Between a spinning fork and a printer's build plate sits this piece, which lets the plate's height be set. Measure from the spin axis and up from the plate's top. The plate has M3 threads at x -8 and 8, y -17.5 and 17.5, and 3 mm dowel holes at x 0, y -17.5 and 17.5. The fork is 28 mm deep along y and ends 8 mm up. Its two sides have upright grooves 24 mm wide, with floors 30 mm apart across x, running up to 39, and M3 threads at 13.5 and 23.5. The height must adjust 3 mm either way, while the plate stays centred and square. The pull is 100 N and the torque 0.2 N m, at 6,000 rpm. Twenty are made a year.

A U-shaped piece straddles the fork. I mill it from solid 6061 aluminium; a bent one would not keep its legs parallel to the 0.04 mm of play I want across the grooves' floors. The legs are 23.9 mm wide in grooves of 24, so they centre the plate to 0.05 mm. They don't square it front to back: over the 24 mm of leg in the groove, that 0.1 mm of play lets the plate tip 0.24°, which is 0.2 mm across its 48 mm. So tilt is set along with height: with the fork's side screws just nipped, I tap the plate until a dial gauge under its front edge reads the same after half a turn of the spindle, then tighten them and check that it still does.

Each leg is 4 mm thick and 32 high, with one slot for both M3 screws. Its end centres are 16 mm apart and the screws 10, which gives the 3 mm each way.

The floor is 5 mm thick and ends 3 mm under the fork. It runs out to 21 mm in front and behind, because the plate's screws must stand beside the fork: their 5.5 mm heads clear it by 0.75. Two pressed dowels between them take the torque.

The model, in OpenSCAD:

```openscad
// Levelling bracket, about the spin axis and up from the plate's top. BUILD_Z, LEVEL_Z and LEVEL_SCREW_ZS are heights from a zero 119.5 above that.

$fn = 96;
eps = 0.01;

CLEARANCE = 3.4;  // M3
PIN_PRESS = 2.98;
LEAD_IN = 0.3;
FORK_W = 32;
LEVEL_T = 4;
LEVEL_D = 24;
LEVEL_H = 32;
LEVEL_SLOT = 16;
LEVEL_PLAY = 0.04;
LEVEL_W = FORK_W - 2;
GROOVE_PLAY = 0.1;  // off the legs' width; with the legs hard to one side it adds 5 g mm of unbalance, 2 N at 6000 rpm
LEVEL_FLOOR = 5;
EAR_W = 24;
EAR_Y = 21;
BUILD_T = 3;
BUILD_PAD = 5;
BUILD_Z = -127.5;
BUILD_SCREWS = [for (x = [-8, 8], y = [-17.5, 17.5]) [x, y]];  // at 1 N m, 1.6 kN each, they seat the plate flat on the bracket
BUILD_PINS = [[0, -17.5], [0, 17.5]];
LEVEL_Z = BUILD_Z + BUILD_T + BUILD_PAD;
LEVEL_SCREW_ZS = [-96, -106];

half = LEVEL_W / 2 + LEVEL_T;
leg = (LEVEL_D - GROOVE_PLAY) / 2;
gap = (LEVEL_W + LEVEL_PLAY) / 2;
side = [[EAR_W / 2, -EAR_Y], [half, -leg], [half, leg], [EAR_W / 2, EAR_Y]];

// A hole up through the floor.
module drilled(d) {
    translate([0, 0, -eps])
        cylinder(d = d, h = LEVEL_FLOOR + 2 * eps);
}

// A hole through the floor with a lead-in at its lower mouth.
module bored(d, lead = LEAD_IN) {
    drilled(d);
    translate([0, 0, -eps])
        cylinder(r1 = d / 2 + lead + eps, r2 = d / 2, h = lead + eps);
}

// A slot along z, through both legs.
module level_slot(length, d) {
    rotate([90, 0, 90])
        linear_extrude(2 * (half + eps), center = true)
            hull()
                for (y = [-length / 2, length / 2])
                    translate([0, y]) circle(d = d);
}

difference() {
    union() {
        linear_extrude(LEVEL_FLOOR)
            polygon(concat(side, [for (p = side) -p]));
        for (x = [-half, gap])
            translate([x, -leg, 0])
                cube([half - gap, 2 * leg, LEVEL_H]);
    }
    translate([0, 0, (LEVEL_SCREW_ZS[0] + LEVEL_SCREW_ZS[1]) / 2 - LEVEL_Z])
        level_slot(LEVEL_SLOT, CLEARANCE + 0.2);
    for (p = BUILD_SCREWS)
        translate(p) drilled(CLEARANCE);
    for (p = BUILD_PINS)
        translate(p) bored(PIN_PRESS);
}
```
